At the end of each drone arm, one motor stands above and one hangs below. The mount joins them to the arm and houses their speed controller. Datum: where rotor axis and arm axis cross; x outward, z up.

- Arm: a 35 mm tube ending at x = -70, gripped from x = -106, removable with hand tools. An M3 screw from below at x = -92 sets its angle. An 18 mm plug must pass inward.
- Lower motor's post: 49 mm bore, seated at z = -14, three radial M4 screws 6.5 mm below that, evenly spaced, one of them at +x.
- Lid with the upper motor: seated at z = 11, M3 screws at (35, ±22) and (-38, ±31.5).
- Controller: 58 × 36 × 21 mm, centred at x = -1, M3 screws from below at x = -12 and 10. It needs air.
- Motor leads leave downward through a 16 mm grommet at x = -46.
- A lamp shows through the outer end, 22 × 10 mm.
- Load: 240 N up.
- 400 a year; outdoors.

One milled piece of 6061 does three jobs: tub, motor seat and arm clamp. Separate pieces would put joints in the path of the thrust.

The tub has a 3 mm floor. With the controller on it, 1 mm of air remains under the lid. Ten 3 mm holes in each flank vent it. Below, a ring of 48.95 mm locates the post, so its screws need not.

The arm's grip is 36 mm long, its middle 88 mm from the rotor. The thrust bends it by 240 N × 0.088 m = 21 N m, or about 0.9 kN at each end of the grip. Two M4 screws close a 3 mm slit over the 35.3 mm bore. The socket's solid floor would hold the barrel open, so the slit runs on through it into the 20 mm cable way.

Four milling set-ups, one saw cut and drilling from the sides make the part. The tub's 4.2 mm corner radii let a sturdy cutter reach the floor.

The part in CadQuery (millimetres):

```python
"""Motor mount. A tub for the speed controller, with the lower post's spigot and a pinch clamp for the arm, on which a screw clocks it upright."""

import cadquery as cq

BOTH = (-1, 1)
PITCH = {3: 0.5, 4: 0.7, 5: 0.8, 6: 1.0}  # ISO metric coarse
CLEAR = {3: 3.4, 4: 4.5, 5: 5.5, 6: 6.6}
LEAD_IN = 0.5


def flipped(half):
    """A closed outline from its half on the +y side."""
    return [*half, *[(x, -y) for x, y in reversed(half)]]


SOCKET_D = 35.3
SLEEVE_D = 42
HINGE_WAY = 20
MOUNT_HALF, LID_T, MOUNT_FLOOR = 14, 3, 3
MOUNT_TIP, MOUNT_BACK, BARREL_END, BARREL_FLOOR = 46, -66, -106, -70
MOUNT_OUTLINE = flipped([(MOUNT_TIP, 25), (-36, 37), (-48, 37), (MOUNT_BACK, 23)])
MOUNT_ROOM = flipped([(42, 16.5), (30, 16.5), (27, 25), (-28, 33), (-33, 26.5), (-54, 26.5), (-63, 19.5)])
MOUNT_EDGE = 3
MOUNT_ROOM_R = 4.2
LID_SCREWS = [(x, s * y) for x, y in ((35, 22), (-38, 31.5)) for s in BOTH]
EAR_W, EAR_TOP, EAR_FILLET, EAR_SLIT, EAR_SCREW_Z, EAR_SCREWS = 16, 32, 4.2, 3, 26.5, (-99, -86)
EAR_SLIT_END, EAR_SLIT_FLOOR = -62, HINGE_WAY / 2 - 0.5  # the slit parts the socket's floor down to the cable way, so that the barrel can close
LEAD_HOLE_X, MOUNT_CLOCK_X = -46, -92
VENT_D, VENTS = 3, [(-4 + 7 * k, z) for k in range(5) for z in (-5, 3)]
WINDOW, WINDOW_RECESS, WINDOW_SINK = (22, 10, 2.6), (36, 16, 2.6), 1.5
POST_SPIGOT, POST_SPIGOT_BORE, POST_SPIGOT_H, POST_SCREW_Z, POST_ANGLES = 48.95, 37, 12, 6.5, (0, 120, 240)
ESC_X = -1
ESC_SCREWS = (-11, 11)
GROMMET_HOLE = 16
MOUNT_RIM = MOUNT_HALF - LID_T

tub = (
    cq.Workplane("XY", origin=(0, 0, -MOUNT_HALF))
    .polyline(MOUNT_OUTLINE).close()
    .extrude(MOUNT_HALF + MOUNT_RIM)
    .edges("|Z").edges("not <X").fillet(MOUNT_EDGE)
)

barrel = (
    cq.Workplane("YZ", origin=(BARREL_END, 0, 0))
    .circle(SLEEVE_D / 2)
    .extrude(MOUNT_BACK - BARREL_END)
)
ears = (
    cq.Workplane("YZ", origin=(BARREL_END, 0, 0))
    .center(0, EAR_TOP / 2)
    .rect(EAR_W, EAR_TOP)
    .extrude(MOUNT_BACK - BARREL_END)
)
barrel = barrel.union(ears)
barrel = barrel.edges("|X").filter(lambda e: 1 < e.Center().z < SLEEVE_D / 2).fillet(EAR_FILLET)
barrel = barrel.edges("|X").edges(">Z").fillet(1.5)

# The ring that a motor post slips over
spigot = (
    cq.Workplane("XY", origin=(0, 0, -MOUNT_HALF))
    .circle(POST_SPIGOT / 2)
    .extrude(-POST_SPIGOT_H)
    .faces("<Z").edges().chamfer(LEAD_IN)
    .faces("<Z").workplane().hole(POST_SPIGOT_BORE)
)

room = (
    cq.Workplane("XY", origin=(0, 0, MOUNT_FLOOR - MOUNT_HALF))
    .polyline(MOUNT_ROOM).close()
    .extrude(2 * MOUNT_HALF)
    .edges("|Z").fillet(MOUNT_ROOM_R)
)

# The arm's socket with the chamfer at its mouth, and the cable way behind it
socket = (
    cq.Workplane("XY")
    .polyline([
        (BARREL_END, 0),
        (BARREL_END, SOCKET_D / 2 + LEAD_IN),
        (BARREL_END + LEAD_IN, SOCKET_D / 2),
        (BARREL_FLOOR, SOCKET_D / 2),
        (BARREL_FLOOR, HINGE_WAY / 2),
        (BARREL_FLOOR + 10, HINGE_WAY / 2),
        (BARREL_FLOOR + 10, 0),
    ])
    .close()
    .revolve(360, (0, 0, 0), (1, 0, 0))
)

slit = (
    cq.Workplane("XY", origin=(BARREL_END, 0, EAR_SLIT_FLOOR))
    .box(EAR_SLIT_END - BARREL_END, EAR_SLIT, EAR_TOP - EAR_SLIT_FLOOR, centered=(False, True, False))
)

lead_hole = (
    cq.Workplane("XY", origin=(LEAD_HOLE_X, 0, -MOUNT_HALF))
    .circle(GROMMET_HOLE / 2)
    .extrude(MOUNT_FLOOR)
)

mount = tub.union(barrel).union(spigot).cut(room).cut(socket).cut(slit).cut(lead_hole)

for (width, height, radius), depth in ((WINDOW_RECESS, WINDOW_SINK), (WINDOW, 5)):
    mount = mount.cut(
        cq.Workplane("YZ", origin=(MOUNT_TIP, 0, -LID_T / 2))
        .rect(width, height)
        .extrude(-depth)
        .edges("|X").fillet(radius)
    )

# Lid screws: M3 threads, with the tapping drill running on below
for d, depth in ((3, 9), (3 - PITCH[3], 9 + 3 * PITCH[3])):
    mount = mount.cut(
        cq.Workplane("XY", origin=(0, 0, MOUNT_RIM))
        .pushPoints(LID_SCREWS)
        .circle(d / 2)
        .extrude(-depth)
    )

# M4 screws that hold the post
for angle in POST_ANGLES:
    mount = mount.cut(
        cq.Workplane("YZ", origin=(0, 0, -MOUNT_HALF - POST_SCREW_Z))
        .circle(4 / 2)
        .extrude(POST_SPIGOT)
        .rotate((0, 0, 0), (0, 0, 1), angle)
    )

# Vents through both flanks
mount = mount.cut(
    cq.Workplane("XZ")
    .pushPoints(VENTS)
    .circle(VENT_D / 2)
    .extrude(MOUNT_TIP, both=True)
)

# An M4 screw across a slit: clear in the first ear, tapped in the second
for d, length in ((CLEAR[4], EAR_W), (4, -EAR_W)):
    mount = mount.cut(
        cq.Workplane("XZ", origin=(0, 0, EAR_SCREW_Z))
        .pushPoints([(x, 0) for x in EAR_SCREWS])
        .circle(d / 2)
        .extrude(length)
    )

# Screws of the speed controller
mount = mount.cut(
    cq.Workplane("XY", origin=(ESC_X, 0, -MOUNT_HALF))
    .pushPoints([(x, 0) for x in ESC_SCREWS])
    .circle(CLEAR[3] / 2)
    .extrude(MOUNT_FLOOR + 1)
)

# The M3 clocking screw, through the barrel's underside
mount = mount.cut(
    cq.Workplane("XY", origin=(MOUNT_CLOCK_X, 0, 0))
    .circle(3 / 2)
    .extrude(-SLEEVE_D)
)

result = mount
```
